- Closes a servomotor's stator at the rear and carries the bearing that locates the rotor. The air gap is 0.5 mm.
- Datum: shaft axis; stator's rear face z = 0, rearward positive; y up.
- Stator: cross, 96 over flats 60 wide; end recess Ø86 x 2, joined with sealant. M5 tie screws at (−42.5, 21) and quarter turns, heads at z 21.5.
- Steel bearing Ø40 x 12 from z 11, 186 N radial; a plate with M3 at radius 24.2, 0°/120°/240°, clamps its front.
- Brake: Ø78 seat at z 26, M3 at (±23.7, ±23.7).
- Housing from z 30: Ø84 bore, sealed; M4 at (−42.5, −24.5) and quarter turns.
- Power receptacle, 28 square, on top: y 48.5, x −8.5, z 15.5; M3 on a 22.6 square; Ø13.5 cable way.
- Plugs pass at radius 34, at 75°, 108° and 165°.
- Earth lug: M4 at (31.3, 11.4), bare seat at z 20. A 3 x 10 spring pin at (−10.5, −44.4), half in the stator, earths and clocks it; a 3 x 8 dowel at the same place in the rear face, 5 deep, clocks the housing.
- Up to 110 °C, splash. 30,000 a year.

Bearing, brake, receptacle and four cable ways meet in one piece, which at 30,000 a year suits an aluminium die casting with machined seats.

The 0.5 mm air gap needs the bearing true to the stator. So the Ø85.92 register and the bearing seat are turned in one chucking.

The seat is Ø39.98, 0.02 tight. Aluminium outgrows the steel ring by about 40 mm × 10⁻⁵/K × 90 K = 0.036 mm when hot, so the press fit alone would let go. The hub therefore ends 0.15 behind the bearing's front face, and the plate clamps the ring onto the shoulder.

The bearing wall is 3.7 thick, with bosses under the brake screws. Its three windows are 13.9 x 7.3 at their narrow end. The rear spigot has a groove 1.2 deep for a 1.5 O-ring, a squeeze of 20 %.

Outside faces have 1° of draft. Cored pockets in the four lobes keep the walls even.

The part in CadQuery (millimetres):

```python
"""Rear shield, built on the brief's datum.

Names that end in _AT are distances behind the motor's front flange face, which lies at z = -86.
"""

from math import cos, radians, sin, tan
import cadquery as cq

WIDTH, FLAT, RECESS_R, EDGE_R = 96, 60, 6, 2.5
SHIELD_AT = 86
HOUSING_AT = 116
SHIELD_L = HOUSING_AT - SHIELD_AT
STOCK, DRAFT, LEAD = 0.5, 1, 0.4  # machining stock, outside draft, lead-in chamfer
SEAM = 0.8  # the bevel on the front edge of each rear casting; its die parts behind it
REGISTER_D, REGISTER_L, REGISTER_PLAY, ROOM_R = 86, 1.8, 0.08, 41.8  # the shields centre in the stack's toothless end sheets
SPIGOT_D, SPIGOT_L, SPIGOT_PLAY = 84, 4.5, 0.08
SEAL_GROOVE_D, SEAL_GROOVE_W, SEAL_GROOVE_FROM = 81.6, 2, 1  # O-ring 81 x 1.5
DOWEL_XY = (-10.5, -44.4)
DOWEL_D = 3
DOWEL_DEPTH = 5
EARTH_PIN_HOLE_DEPTH = 5.5
TIE_XY, TIE_SEAT, TIE_POCKET = (-42.5, 21), 21.5, (-35, 14)
HOUSING_SCREW_XY = (-42.5, -24.5)
CORE_XY = (-41.7, -23.7)
SIDE_CORE_XY = (-43.5, -15.5)
POWER_CORES = [(-24.6, 40.2), (-15, 43.6)]
PITCH = {2.5: 0.45, 3: 0.5, 4: 0.7, 5: 0.8, 6: 1}
CLEAR = {2.5: 2.9, 3: 3.4, 4: 4.5, 5: 5.5}
BODY_TAP = 9.5
PAD_TAP = 4.3
CAP_TAP = 7
REAR_BEARING, REAR_BEARING_AT = (17, 40, 12, 24.4), 97
CAP_SCREW_R = 24.2
CAP_NIP = 0.15
SHOULDER_AT = REAR_BEARING_AT + REAR_BEARING[2]
REAR_HUB_AT, REAR_WALL_AT, SHOULDER_D = REAR_BEARING_AT + CAP_NIP, 108.3, 34
BRAKE_AT = 112
BRAKE_FLANGE_D = 78
BRAKE_SCREW_R = 33.5
WINDOW_L, WINDOW_W, WINDOW_R, SENSOR_ANGLE, LEAD_ANGLE, WINDING_ANGLE = 14, 7.4, 34, 75, 108, 165  # each passes its plugs
EARTH_ANGLE = 20
EARTH_R = 33.3
EARTH_AT = 106
EARTH_BOSS_D = 10
PAD_Y, POWER_AT, POWER_X, POWER_HOLE_D = 48.5, 101.5, -8.5, 13.5
POWER_FOOT = 28
POWER_SCREWS = 22.6


def polar(r, angle):
    return r * cos(radians(angle)), r * sin(radians(angle))


def pinwheel(x, y):
    return [(x, y), (-y, x), (-x, -y), (y, -x)]


def square(x, y, pitch):
    return [(x + u, y + v) for u, v in pinwheel(pitch / 2, pitch / 2)]


def at_level(points, z):
    return cq.Workplane(origin=(0, 0, z)).pushPoints(points)


def placed(tool, places):
    """A copy of the tool at each place on a workplane."""
    return places.eachpoint(lambda loc: tool.val().moved(loc), True)


TIES = pinwheel(*TIE_XY)
HOUSING_SCREWS = pinwheel(*HOUSING_SCREW_XY)
BRAKE_SCREWS = pinwheel(*polar(BRAKE_SCREW_R, 45))
CAP_SCREWS = [polar(CAP_SCREW_R, angle) for angle in (0, 120, 240)]
EARTH_XY = polar(EARTH_R, EARTH_ANGLE)


def turned(points):
    """A closed outline of (radius, z), revolved about Z."""
    return cq.Workplane("XZ").polyline(points).close().revolve()


def outside(contour):
    """All that lies outside a turned contour and beyond its first point."""
    first, last = contour[0][1], contour[-1][1]
    beyond = first + (2 if first > last else -2)
    return turned([(0, first), *contour, (WIDTH, last), (WIDTH, beyond), (0, beyond)])


def inside(contour):
    """All that lies inside a bored contour."""
    return turned([(0, contour[0][1]), *contour, (0, contour[-1][1])])


def band(d0, d1, z, width):
    return turned([(d0 / 2, z), (d1 / 2, z), (d1 / 2, z + width), (d0 / 2, z + width)])


def drill_depth(size, thread):
    return round(thread + 1.6 * PITCH[size], 1)


def tapped_hole(size, thread):
    """A blind thread down from z = 0, with its core hole."""
    core = (size - PITCH[size]) / 2
    return inside([(size / 2, 0), (size / 2, -thread), (core, -thread), (core, -drill_depth(size, thread))])


def core_pin(d, depth, draft=3.3):
    """A cored hole from z = 0 to z = depth."""
    return inside([(d / 2, 0), (d / 2 - abs(depth) * tan(radians(draft)), depth)])


def through_holes(points, d):
    return at_level(points, -SHIELD_L).circle(d / 2).extrude(3 * SHIELD_L)


def cross():
    return (
        cq.Sketch()
        .rect(WIDTH, FLAT)
        .rect(FLAT, WIDTH)
        .clean()
        .reset()
        .vertices("not(<X or >X or <Y or >Y)")
        .fillet(RECESS_R)
        .reset()
        .vertices("<X or >X or <Y or >Y")
        .fillet(EDGE_R)
        .reset()
    )


def section_blank(end, draft):
    """A rear casting's cross, bevelled ahead of its parting."""
    body = cq.Workplane(origin=(0, 0, SEAM)).placeSketch(cross()).extrude(end - SEAM, taper=draft)
    bevel = cq.Workplane(origin=(0, 0, SEAM)).placeSketch(cross()).extrude(SEAM + STOCK, taper=45)
    return body.union(bevel.mirror("XY", (0, 0, SEAM)))


def screw_pockets(corner):
    """Four pockets that open outward from their inner corner."""
    x, y = corner
    return (
        cq.Sketch()
        .push(pinwheel(x - 12, y + (12 if y > 0 else -12)))
        .rect(24, 24)
        .reset()
        .vertices()
        .fillet(4)
        .reset()
    )


def pad_stock(x, width, z):
    return at_level([(x, PAD_Y - 1.1)], z).rect(width + 1, 4)


def pad_plane(x, z):
    return cq.Plane(origin=(x, PAD_Y, z), xDir=(0, 0, 1), normal=(0, 1, 0))


def window_cores():
    """The three windows in the rear shield's bearing wall."""
    floor = BRAKE_AT + STOCK - SHIELD_AT
    core = (
        at_level([(WINDOW_R, 0)], floor)
        .slot2D(WINDOW_L - 0.2, WINDOW_W - 0.2, 90)
        .extrude(BRAKE_AT + 2 - REAR_WALL_AT, taper=-4.5)
        .mirror("XY", (0, 0, floor))
    )
    return [core.rotate((0, 0, 0), (0, 0, 1), angle) for angle in (SENSOR_ANGLE, LEAD_ANGLE, WINDING_ANGLE)]


def cable_core(pad, d):
    """The hole that a slide leaves under a pad."""
    return placed(core_pin(d + 0.3, -15, 3), cq.Workplane(pad).pushPoints([(0, 0, 2)]))


POWER_PAD = pad_plane(POWER_X, POWER_AT - SHIELD_AT)


def register_contour(face, way):
    r, end = (REGISTER_D - REGISTER_PLAY) / 2, face + way * REGISTER_L
    return [(r - LEAD, end), (r, end - way * LEAD), (r, face)]


def spigot_contour(face):
    r, end = (SPIGOT_D - SPIGOT_PLAY) / 2, face + SPIGOT_L
    return [(r - LEAD, end), (r, end - LEAD), (r, face)]


def spigot_stock(start, face):
    return inside([(SPIGOT_D / 2 + 0.75, start), (SPIGOT_D / 2 + 0.3, face + SPIGOT_L + STOCK)])


def recess_contour(d, face, floor):
    return [(d / 2 + LEAD, face + SPIGOT_L), (d / 2, face + SPIGOT_L - LEAD), (d / 2, floor)]


REAR_SEAT_R = REAR_BEARING[1] / 2 - 0.01
REAR_SEAT_CONTOUR = [(r, at - SHIELD_AT) for r, at in [
    (CAP_SCREW_R + 5, REAR_HUB_AT), (REAR_SEAT_R + LEAD, REAR_HUB_AT), (REAR_SEAT_R, REAR_HUB_AT + LEAD),
    (REAR_SEAT_R, SHOULDER_AT), (SHOULDER_D / 2, SHOULDER_AT), (SHOULDER_D / 2, BRAKE_AT + 1.5)]]
BRAKE_RECESS_CONTOUR = recess_contour(BRAKE_FLANGE_D, SHIELD_L, BRAKE_AT - SHIELD_AT)


def dowel_seat():
    r, reamed = DOWEL_D / 2 - 0.01, -DOWEL_DEPTH - 0.5
    return inside([(r, 0), (r, reamed), (r - 0.09, reamed), (r - 0.09, reamed - 1)])


def rear_shield_casting():
    tip, face, end = -REGISTER_L - STOCK, SHIELD_L + STOCK, SHIELD_L + SPIGOT_L + STOCK
    hub, wall, shoulder, floor = (at - SHIELD_AT for at in (REAR_HUB_AT - STOCK, REAR_WALL_AT, SHOULDER_AT - STOCK, BRAKE_AT + STOCK))
    pockets = cq.Workplane(origin=(0, 0, TIE_SEAT)).placeSketch(screw_pockets(TIE_POCKET)).extrude(SHIELD_L, taper=-3.3)
    casting = (
        section_blank(face, DRAFT)
        .union(pad_stock(POWER_X, POWER_FOOT, SEAM).extrude(face - SEAM, taper=DRAFT))
        .cut(pockets)
        .union(spigot_stock(TIE_SEAT, SHIELD_L))
        .union(inside([(REGISTER_D / 2 + STOCK, -STOCK), (REGISTER_D / 2 + 0.3, tip)]))
    )
    # The room for end turns and leads, the bearing hub and the brake's recess
    casting = casting.cut(inside([
        (ROOM_R, tip), (ROOM_R - 0.8, wall - 0.6), (ROOM_R - 1.4, wall), (REAR_SEAT_R + 6, wall), (REAR_SEAT_R + 4.7, wall - 1.2),
        (REAR_SEAT_R + 4, hub), (REAR_SEAT_R - 0.25, hub), (REAR_SEAT_R - 0.95, shoulder), (SHOULDER_D / 2 - 0.7, shoulder),
        (SHOULDER_D / 2 - 0.3, floor), (BRAKE_FLANGE_D / 2 - 0.75, floor), (BRAKE_FLANGE_D / 2 - 0.25, end)]))
    casting = (
        casting
        .union(placed(core_pin(8, -2, 10), at_level(BRAKE_SCREWS, wall)))
        .union(placed(core_pin(7.4, hub - wall, 3), at_level(CAP_SCREWS, wall)))
        .union(placed(core_pin(EARTH_BOSS_D, EARTH_AT - STOCK - REAR_WALL_AT, 6), at_level([EARTH_XY], wall)))
    )
    for core in window_cores():
        casting = casting.cut(core)
    casting = (
        casting
        .cut(placed(core_pin(7, 17.5, 2.5), at_level(pinwheel(*CORE_XY)[:3], -STOCK)))
        .cut(placed(core_pin(5.4, 17.5, 2.5), at_level(POWER_CORES[:1], -STOCK)))
    )
    for z, way in ((-STOCK, 1), (face, -1)):
        casting = (
            casting
            .cut(placed(core_pin(4.4, way * 12, 2.8), at_level(pinwheel(*SIDE_CORE_XY)[:3], z)))
            .cut(placed(core_pin(4, way * 7.5, 3.6), at_level(POWER_CORES[1:], z)))
        )
    return (
        casting
        .cut(cable_core(POWER_PAD, POWER_HOLE_D))
        .cut(placed(core_pin(5, 11), at_level(TIES, -STOCK)))
        .cut(placed(core_pin(5, -9), at_level(TIES, TIE_SEAT)))
        .cut(placed(core_pin(3.1, -8, 3.5), at_level(HOUSING_SCREWS, face)))
    )


shield = (
    rear_shield_casting()
    .cut(outside(register_contour(0, -1)))
    .cut(inside([(CAP_SCREW_R + 5, 0), *REAR_SEAT_CONTOUR]))
    .cut(outside(spigot_contour(SHIELD_L)))
    .cut(band(SEAL_GROOVE_D, WIDTH, SHIELD_L + SEAL_GROOVE_FROM, SEAL_GROOVE_W))
    .cut(inside(BRAKE_RECESS_CONTOUR))
    .cut(through_holes(TIES, CLEAR[5]))
    .cut(placed(tapped_hole(4, BODY_TAP), at_level(HOUSING_SCREWS, SHIELD_L)))
    .cut(through_holes(BRAKE_SCREWS, 3))
    .cut(through_holes([EARTH_XY], 4))
    .cut(placed(dowel_seat(), at_level([DOWEL_XY], SHIELD_L)))
    .cut(at_level([DOWEL_XY], 0).circle(DOWEL_D / 2).extrude(EARTH_PIN_HOLE_DEPTH))
    .cut(placed(tapped_hole(3, CAP_TAP).rotate((0, 0, 0), (1, 0, 0), 180), at_level(CAP_SCREWS, REAR_HUB_AT - SHIELD_AT)))
    # the bare seat of the earth lug
    .cut(at_level([EARTH_XY], EARTH_AT - SHIELD_AT - 2 * STOCK).circle(EARTH_BOSS_D / 2).extrude(2 * STOCK))
    .cut(cq.Workplane(POWER_PAD).rect(WIDTH, WIDTH).extrude(2))
    .cut(placed(tapped_hole(3, PAD_TAP), cq.Workplane(POWER_PAD).pushPoints(square(0, 0, POWER_SCREWS))))
)

result = shield
```
